The front of a toy robot's gearbox needs a cover that shows the gears, carries the head and joins the body to its boat. From the inner face, with x from the middle and y from the underside:

- Four lugs, 1.5 mm (x) by 4 mm and 3 mm long, stand at x = ±17.75, y = 6.5 and 35.5. They are too short to bend. They belong to the body's two side plates, whose inner faces are at x = ±17.
- Two 3 mm pins from the mounting plate enter at (±14.5, 17), 3 mm deep from the outer face.
- The neck's plug is 4.2 mm across and 4.6 mm long, at (0, 20.5), with a flat on top 1.55 mm above its axis. It must not turn. Posing the head loads it with 15 N mm.
- Behind the cover a gear wheel of 20.8 mm runs 1 mm away, at x = 4.7 to 6.5, centred on y = 21.6.
- Sun and splashes.
- Yearly need: 200,000.

The gears must be seen, so the cover is clear blue ABS, moulded against polished steel. Plain ABS yellows and turns brittle in the sun, so the grade is a clear one with a UV absorber, which slows both but doesn't stop them. It is 40 x 42 mm and 1.6 mm thick.

That thickness is too short a hold for the neck's plug. A boss 3 mm deep behind the port brings the hole to 4.6 mm, and a flat in the boss stops the plug from turning. The boss is 7 mm across, so it ends 1.2 mm short of the gear wheel. The pin holes get the same depth, and each has a second 3 mm hole 5 mm above it.

Stiff lugs rule out snap hooks. Each window is 0.1 mm larger than its lug and has four sharp ribs that crush as the cover is pushed on. Two low ribs cross the inner face between the side plates. The edge is notched at top and bottom.

The part in CadQuery (millimetres):

```python
"""Front cover, in clear blue UV-stabilised ABS."""

import math
import cadquery as cq

DRAFT = 1
LEAD_IN = 0.3
HOLE = 3
CRUSH, CRUSH_RIB = 0.2, 0.3  # sharp ribs for what is put together once, in body and head
KEY_PLAY = 0.1
PAIR = 5
BODY_HALF = 18.5
PLATE_T = 1.5
LUG_HEIGHTS = (6.5, 35.5)
LUG_W = 4
COVER_W, COVER_H, COVER_T = 40, 42, 1.6
COVER_HOLE_Y, COVER_HOLE_H, COVER_BOSS, COVER_BOSS_L = 14.5, 17, 4.9, 3
FRONT_NOTCH = 10
FRONT_PORT_H = 20.5
PORT = 4.2
PORT_FLAT = 0.5
COVER_LOW_RIB, RIB_W, RIB_H = 10.8, 1.2, 0.8
FRONT_RIB = 30.5

INSIDE = BODY_HALF - PLATE_T


def bore(d, low, high, lead=LEAD_IN):
    """A cored hole along z, with a lead-in at its upper mouth."""
    r = d / 2
    return (
        cq.Workplane("XZ")
        .polyline([(0, low), (r, low), (r, high - lead), (r + lead, high), (0, high)])
        .close()
        .revolve(360, (0, 0), (0, 1))
    )


half = COVER_W / 2
sockets = [(way * COVER_HOLE_Y, COVER_HOLE_H + k * PAIR) for way in (-1, 1) for k in (0, 1)]

outline = (
    cq.Sketch()
    .polygon([
        (-half, 0), (-5.5, 0), (-4, 3), (4, 3), (5.5, 0), (half, 0),
        (half, COVER_H), (11, COVER_H), (8, COVER_H - FRONT_NOTCH),
        (-8, COVER_H - FRONT_NOTCH), (-11, COVER_H), (-half, COVER_H),
        (-half, 0),
    ])
    .vertices()
    .fillet(1)
)
part = cq.Workplane("XY").placeSketch(outline).extrude(COVER_T, taper=DRAFT)

bosses = (
    cq.Workplane("XY")
    .pushPoints([(way * COVER_HOLE_Y, COVER_HOLE_H + PAIR / 2) for way in (-1, 1)])
    .slot2D(PAIR + COVER_BOSS, COVER_BOSS, 90)
    .extrude(-COVER_BOSS_L, taper=DRAFT)
)
port_boss = (
    cq.Workplane("XY")
    .center(0, FRONT_PORT_H)
    .circle(PORT / 2 + 1.4)
    .extrude(-COVER_BOSS_L, taper=DRAFT)
)
ribs = (
    cq.Workplane("XY")
    .pushPoints([(0, COVER_LOW_RIB), (0, FRONT_RIB)])
    .rect(2 * INSIDE - 1, RIB_W)
    .extrude(-RIB_H, taper=DRAFT)
)
part = part.union(bosses).union(port_boss).union(ribs)

# four ribs grip a lug, which is too short to bend for a barb
rib_x = (PLATE_T - CRUSH) / 2 + CRUSH_RIB
rib_y = (LUG_W - CRUSH) / 2 + CRUSH_RIB
rib_side = CRUSH_RIB * math.sqrt(2)
window_sketch = (
    cq.Sketch()
    .rect(PLATE_T + KEY_PLAY, LUG_W + KEY_PLAY)
    .push([(rib_x, 0), (-rib_x, 0), (0, rib_y), (0, -rib_y)])
    .rect(rib_side, rib_side, angle=45, mode="s")
    .reset()
)
window = cq.Workplane("XY").placeSketch(window_sketch).extrude(COVER_T)
for x, y in [(way * (INSIDE + PLATE_T / 2), h) for way in (-1, 1) for h in LUG_HEIGHTS]:
    part = part.cut(window.translate((x, y, 0)))

socket = bore(HOLE, -COVER_BOSS_L, COVER_T)
for x, y in sockets:
    part = part.cut(socket.translate((x, y, 0)))
part = part.cut(bore(PORT, -COVER_BOSS_L, COVER_T).translate((0, FRONT_PORT_H, 0)))

flat = (
    cq.Workplane("XY", origin=(0, FRONT_PORT_H + PORT / 2, -COVER_BOSS_L))
    .box(PORT, 2 * PORT_FLAT, COVER_BOSS_L, centered=(True, True, False))
)
part = part.union(flat)

result = part
```
